A travelling head reaches round the front of a bench machine's bridge, and the drive behind it needs a cover that can be taken off with the head still in place. Measured from the beam's middle height and the front face of the two column covers, the head's inner plate runs 14 mm behind that face and its outer plate 2 mm in front, joined by arms that pass 67 mm below and 77 mm above; M3 threads wait at 343.5 mm left and right, 34 mm below and 51 mm above. Beyond the inner plate, the machine's top cover begins 25 mm behind the same face, and the beam's front lies 50 mm behind it. The columns are slotted from 66 to 63 mm below the middle, 13.5 mm deep, and their tops are notched down to 73 mm above it; the machine is 700 mm wide and 200 are built a year.

With the head in the way, the cover cannot come off forwards, so it has to slide out along the beam. That calls for one constant section: a shallow channel with nothing sticking out.

I fold it from 1 mm DC01, 700 mm long and 140 mm high, with lips 13.5 mm deep overall. The lips stiffen the free length between the columns and narrow the gaps above and below, which must stay open for the head: 12.5 mm is left above, to the top cover, and 37.5 mm below, to the beam. Fingers can still get in there, so this cover is no guard, and the drives must be off before anyone reaches behind it. The lips end 1.5 mm short of the head's inner plate. The arms clear the cover by 2 mm, and the lower lip passes the column slots with 1 mm each side.

The front sheet lies against the column covers, which leaves 1 mm to the head's outer plate. It must therefore stay flat, and a dented one will rub.

Two M3 button screws at each end hold it, outside the head's travel. It is too long to tumble, so its edges are brushed before folding. It has no threads, so it is powder coated all over without masking.

The model, in CadQuery:

```python
"""Beam cover.

The part's origin is at mid-length, on the column covers' front face (y = 0, the beam toward +y)
and at the cover's lower edge (z = 0), 65 mm below the beam's middle height.
BEAM_Z and BEAM_SCREW_Z are places in the machine, where the beam's middle height is z = 600.
"""

import cadquery as cq

THIN = 1
EDGE_BREAK = 0.2  # sheets too large for the tumbler have their cut edges brushed
CLEARANCE = {3: 3.4, 4: 4.5, 5: 5.5, 6: 6.6, 8: 9, 10: 11}  # ISO 273 medium
BASE_W = 700
BEAM_Z = (535, 675)
BEAM_SCREW_X = 343.5
BEAM_SCREW_Z = (566, 651)
COVER_LIP = 13.5

h, lip = BEAM_Z[1] - BEAM_Z[0], COVER_LIP - THIN

# Sheet folded square, open toward the beam
inside = (
    cq.Workplane("XY")
    .box(BASE_W, lip, h - 2 * THIN, centered=(True, False, False))
    .translate((0, 0, THIN))
    .edges("|X and <Y")
    .fillet(THIN)
)
cover = (
    cq.Workplane("XY")
    .box(BASE_W, COVER_LIP, h, centered=(True, False, False))
    .translate((0, -THIN, 0))
    .edges("|X and <Y")
    .fillet(2 * THIN)
    .cut(inside)
)

# Clearance holes for the M3 screws
screws = (
    cq.Workplane("XZ")
    .pushPoints([(x, z - BEAM_Z[0]) for x in (-BEAM_SCREW_X, BEAM_SCREW_X) for z in BEAM_SCREW_Z])
    .circle(CLEARANCE[3] / 2)
    .extrude(THIN)
)
cover = cover.cut(screws)

# Chamfers the outline of the sheet on both its faces, not the short edges across its thickness
cover = cover.edges("(<X or >X or >Y) exc (>Y and |Z)").chamfer(EDGE_BREAK)

result = cover
```
